A 12 g blade antenna for the radio link hangs beside a drone's arm. Design the part that holds it there.

Datum: the arm tube's axis; z up, y to the antenna's side.
- Arm: round aluminium tube, 28 mm outside, painted, with no hole for this part.
- Antenna: 19 mm wide along the tube. Its flat inner face lies at y 12, its top at z -12, and it hangs down from there. It has an M3 thread in that face at z -21.
- It must not slip or turn in the rotors' wash and vibration.
- It should add nothing that disturbs the radio signal.
- -10 to 40 °C, outdoors.
- 4,000 a year.

With no hole in the tube, friction has to hold the antenna, so this is a split ring. It is 19 mm wide like the antenna, with a wall of about 2 mm at the flats of its octagonal outside.

The ring ends in two ears under the tube, with a slit of about 1.5 mm between them. The outer ear's face lies at y 12, against the antenna. One M3 screw passes both ears through a 3.2 mm hole and ends in the antenna's own thread. Tightening it closes the ring and fixes the antenna together, so no nut is needed.

Glass-filled nylon is stiff enough to grip, and unlike metal it does not shield the antenna. The part is moulded along its bore with the parting at mid-width. The bore is 28 mm there and opens by 0.2 mm toward each end as draft. The screw hole runs across the mould's opening, so it is drilled afterwards instead of paying for a side core.

The model, in CadQuery:

```python
"""Antenna clip."""

import math
import cadquery as cq

ARM_D = 28
CLIP_WIDE = 19
CLIP_FLAT = 16.1
CLIP_SCREW_Z = -21
CLIP_FACE = 12
DRAFT = 0.6


def lean(depth, draft=DRAFT):
    return abs(depth) * math.tan(math.radians(draft))


half = CLIP_WIDE / 2

corner = CLIP_FLAT / math.cos(math.radians(22.5))
angles = [math.radians(22.5 + 45 * k) for k in range(8)]
points = [(corner * math.cos(a), corner * math.sin(a)) for a in angles]
octagon = cq.Sketch().polygon(points + points[:1]).vertices().fillet(6)
ring = cq.Workplane("YZ").placeSketch(octagon).extrude(half, both=True, taper=DRAFT)

z0, z1 = CLIP_SCREW_Z - 5, -8
lug = (
    cq.Workplane("YZ", origin=(0, (4 + CLIP_FACE) / 2, (z0 + z1) / 2))
    .placeSketch(cq.Sketch().rect(CLIP_FACE - 4, z1 - z0).vertices().fillet(1))
    .extrude(half - 0.5, both=True, taper=DRAFT)
)

# The bore widens from the mould's parting to both sides
r = ARM_D / 2
bore = (
    cq.Workplane("XY")
    .polyline([(-half, 0), (half, 0), (half, r + lean(half)), (0, r), (-half, r + lean(half))])
    .close()
    .revolve(360, (0, 0, 0), (1, 0, 0))
)

z0, z1 = CLIP_SCREW_Z - 7, -6
slit = (
    cq.Workplane("YZ", origin=(-half, 8, (z0 + z1) / 2))
    .rect(1.6, z1 - z0)
    .extrude(half, taper=DRAFT)
)

screw_hole = cq.Workplane("XZ", origin=(0, 3, CLIP_SCREW_Z)).circle(3.2 / 2).extrude(-CLIP_FACE)

result = (
    ring.union(lug)
    .cut(bore)
    .cut(slit)
    .cut(slit.mirror("YZ"))
    .cut(screw_hole)
)
```
